A small indoor robot car needs 10,000 tyres a year that grip smooth floors and stay on their hubs without glue. The hub is a plain drum 35 mm in diameter and 13 mm wide, centred on the wheel's mid-plane, with encoder teeth inside a 27 mm circle standing out of its inboard side; once fitted, the tyre must roll at a radius of 21.0 to 21.6 mm, because the ball supports are set to that height. Each tyre carries 26 N when a hand leans on the car and passes 0.33 N of drive on a slope, and the chassis begins 12.5 mm inboard of the mid-plane.

With no glue, stretch and shape must hold the tyre. It is natural rubber, compression moulded on a mandrel, from which it can be stretched off despite its undercut seat.

The seat is 34.1 mm across, so the 35 mm drum stretches it by 2.6 %. Sidewalls 3 mm thick keep the tyre from walking off. At constant volume the stretch opens their 27.6 mm bore to about 28.7 mm, so they reach about 3.1 mm down each side of the drum. Even as moulded, the bore clears the encoder teeth's circle by 0.3 mm all round.

The tyre is moulded 42 mm across. At constant volume the stretch takes it to about 42.7 mm, a radius of 21.4 mm. At 19 mm wide it stays 3 mm from the chassis.

Twenty wavy grooves, 2.1 mm wide and 1.4 mm deep, run out to both sides. They stop at a 0.5 mm web in the tread's middle, where the two tread plates part, so each plate draws off sideways. The grooves bow by about 1.2 mm on their way out, and the rubber blocks between them must give by that much as the plate's ridges pass.

The model, in build123d:

```python
"""Tyre."""

from build123d import *

SIDES = (-1, 1)  # left, right
WHEEL_D = 42
WHEEL_W = 19
TYRE_BORE, SIDEWALL, TYRE_CROWN, TYRE_SHOULDER = 27.6, 3, 0.3, 1.8
TYRE_STRETCH = 0.9  # on the hub's diameter
GROOVES, GROOVE_W, GROOVE_DEPTH, GROOVE_WAVE, TREAD_WEB = 20, 2.1, 1.4, 1.5, 0.5
HUB_D = 35
HUB_W = WHEEL_W - 2 * SIDEWALL


def tyre_drum(sunk=0):
    """The tyre's outer shape, solid; sunk gives the grooves' floor."""
    r, w = WHEEL_D / 2 - sunk, WHEEL_W / 2
    with BuildPart() as drum:
        with BuildSketch(Plane.XZ) as section:
            with BuildLine():
                Polyline((r - TYRE_CROWN, w), (0, w), (0, -w), (r - TYRE_CROWN, -w))
                ThreePointArc((r - TYRE_CROWN, -w), (r, 0), (r - TYRE_CROWN, w))
            make_face()
            fillet(section.vertices().group_by(Axis.X)[-1], TYRE_SHOULDER - sunk / 2)
        revolve(axis=Axis.Z)
    return drum.part


floor = WHEEL_D / 2 - TYRE_CROWN - TYRE_SHOULDER - GROOVE_DEPTH
with BuildPart() as groove:  # one wave: two arcs that end at a web in the tread's middle
    with BuildSketch(Plane.YZ.offset(floor)):
        for s in SIDES:
            line = [(0.2 * GROOVE_WAVE, TREAD_WEB / 2), (GROOVE_WAVE, WHEEL_W / 4), (0.3 * GROOVE_WAVE, WHEEL_W / 2 + 0.5)]
            fore, aft = ([(s * (u + side * GROOVE_W / 2), s * v) for u, v in line] for side in SIDES)
            with BuildLine():
                ThreePointArc(*fore)
                Line(fore[-1], aft[-1])
                ThreePointArc(*aft)
                Line(aft[0], fore[0])
            make_face()
    extrude(amount=5, dir=(1, 0, 0))
    add(tyre_drum(GROOVE_DEPTH), mode=Mode.SUBTRACT)
with BuildPart() as tyre:
    add(tyre_drum())
    with PolarLocations(0, GROOVES):
        add(groove.part, mode=Mode.SUBTRACT)
    Cylinder(TYRE_BORE / 2, WHEEL_W, mode=Mode.SUBTRACT)
    fillet(tyre.edges().filter_by(GeomType.CIRCLE).filter_by(lambda e: abs(e.radius - TYRE_BORE / 2) < 0.01), 0.5)
    with BuildPart(mode=Mode.SUBTRACT) as seat:  # the hub's seat
        Cylinder((HUB_D - TYRE_STRETCH) / 2, HUB_W)
        fillet(seat.edges().filter_by(GeomType.CIRCLE), 0.5)

result = tyre.part
```
